This is the top cover of a mixer's engine housing. It comes off only for refuelling, by hand and without tools.

Datum: the rear wall's inner face for distances out; the housing's top edge for heights.

- The side covers' outer faces are at ±180.2 mm. Their top edges are level to 52 mm out, then fall at 9° to the front face, 298 mm out.
- The rear wall has two 4.8 mm holes at ±150, 7.5 mm below the top edge.
- The front piece has an M6 thread square to the slope, on the middle line, 214 mm down from the kink. A thumb screw goes in there.
- A belt guard's top lies 14.5 mm below the top edge, just inside the rear wall.
- The cover is drawn off forwards.
- Hot air from the engine must get out, and rain should stay out.
- 2,000 a year.

One thumb screw can hold the front, so the rear must hook in. A short flange folded down 0.5 mm from the rear wall carries two 4 mm studs that enter its holes as the lid slides back. The flange stops 1 mm above the belt guard.

The other three edges have 21 mm skirts outside the housing, 1.2 mm clear of the side covers, so water drips off outside. The sheet follows the housing: level first, then down at 9°.

The level sheet folds down inside the rear wall to carry the studs, and alone it would let water run down through the open 0.5 mm gap. So a self-adhesive EPDM rubber strip, 25 mm wide, 1 mm thick and 365 mm long, is stuck on top along the whole rear edge after painting. It reaches 8 mm back beyond the rear wall's inner face, so it covers the wall's 2 mm top edge and sheds water 6 mm behind it. About 14 mm of its width sticks to the flat sheet. The rest lies 1.2 mm above the wall, the sheet's thickness, and passes freely over it as the lid slides.

Nine louvres, 70 × 10 mm and 6 mm high, let the heat out over the engine. They open down the slope, so rain runs over them and not in.

1.2 mm DC01 is stiff enough with its edges folded. A turret punch makes the louvres and the 7 mm hole for the thumb screw with small standard tools, which suits 2,000 a year better than a press tool. Folding follows, then black paint and the rubber strip.

The part in CadQuery (millimetres):

```python
"""Lid. Flat over the pulley, then sloping; its skirts lie outside the housing, except the one with the studs.
x = 0 is the kink, 52 mm out from the rear wall's inner face, and +x points out; z = 0 is the housing's top edge."""

from math import cos, radians
import cadquery as cq


def cosd(a): return cos(radians(a))


FLANGE_X = 450
PANEL_T = 1.2
BACK_T = 2
BOX_HALF = 179
BOX_TOP = 1033
NOSE_X = 750
LID_KINK = 504
LID_SLOPE = 9
SKIRT = 21
KNOB_AT = 214
BACK_X = FLANGE_X + BACK_T
BELT_GUARD_TOP = 1018.5
LOUVRE, LOUVRES = (70, 10, 6), [54 + 18 * k for k in range(9)]  # long, wide, high; their places down the slope
LID_BACK, STUD_D, STUD_Y, STUD_Z = BACK_X + 0.5, 4, 150, 1025.5  # two studs hook the lid into the back panel


def flange(a, b, t, wall):
    """A downward bend of inside radius t on the edge a-b of a sheet that lies to its left, and the wall beyond.
    wall: its length."""
    edge = cq.Vector(b) - cq.Vector(a)
    mid = t * cosd(45)
    return (
        cq.Workplane(cq.Plane(origin=(a[0], a[1], 0), xDir=cq.Vector(0, 0, 1).cross(edge), normal=edge))
        .moveTo(0, 0)
        .lineTo(0, t)
        .threePointArc((-2 * mid, 2 * mid - t), (-2 * t, -t))
        .lineTo(-2 * t, -t - wall)
        .lineTo(-t, -t - wall)
        .lineTo(-t, -t)
        .threePointArc((-mid, mid - t), (0, 0))
        .close()
        .extrude(edge.Length)
    )


def louvre():
    """The hood, open toward +x."""
    long, wide, high = LOUVRE
    side = (
        cq.Workplane("XZ")
        .polyline([(-wide / 2, 0), (wide / 2, 0), (wide / 2, high)])
        .close()
        .extrude(long, both=True)
    )
    front = (
        cq.Workplane("YZ")
        .polyline([(-long / 2, 0), (long / 2, 0), (long / 2 - high, high), (high - long / 2, high)])
        .close()
        .extrude(wide, both=True)
    )
    return front.intersect(side)


t, half, skirt, gap = PANEL_T, BOX_HALF + PANEL_T, SKIRT - 2 * PANEL_T, 3
flat, slope = LID_KINK - LID_BACK - 2 * t, (NOSE_X + 3 - LID_KINK) / cosd(LID_SLOPE)

# the flat panel, with its side skirts and the back wall for the studs
# (the rubber strip, stuck on top after painting from x = -60 to -35, is not drawn)
level = (
    cq.Workplane("XY")
    .moveTo(-flat / 2, 0)
    .rect(flat, 2 * half)
    .extrude(t)
    .union(flange((gap - flat, -half), (-gap, -half), t, skirt))
    .union(flange((-gap, half), (gap - flat, half), t, skirt))
    .union(flange((-flat, half - 6), (-flat, 6 - half), t, BOX_TOP - t - BELT_GUARD_TOP - 1))
)

# the bend between the two panels
kink = (
    cq.Workplane("YZ")
    .moveTo(0, t / 2)
    .rect(2 * half, t)
    .revolve(LID_SLOPE, (0, -t), (1, -t))
)

# the sloping panel, drawn level and then tilted about the bend
sloping = (
    cq.Workplane("XY")
    .moveTo(slope / 2, 0)
    .rect(slope, 2 * half)
    .moveTo(KNOB_AT, 0)
    .circle(3.5)
    .extrude(t)
    .union(flange((gap, -half), (slope - gap, -half), t, skirt))
    .union(flange((slope - gap, half), (gap, half), t, skirt))
    .union(flange((slope, gap - half), (slope, half - gap), t, skirt))
)
hood = louvre()
for x in LOUVRES:
    sloping = sloping.union(hood.translate((x, 0, t))).cut(hood.translate((x, 0, 0)))
sloping = sloping.rotate((0, 0, -t), (0, 1, -t), LID_SLOPE)

studs = (
    cq.Workplane("YZ", origin=(LID_BACK - LID_KINK, 0, STUD_Z - BOX_TOP))
    .pushPoints([(STUD_Y, 0), (-STUD_Y, 0)])
    .circle(STUD_D / 2)
    .extrude(2.5, both=True)
)

result = level.union(kink).union(sloping).cut(studs)
```
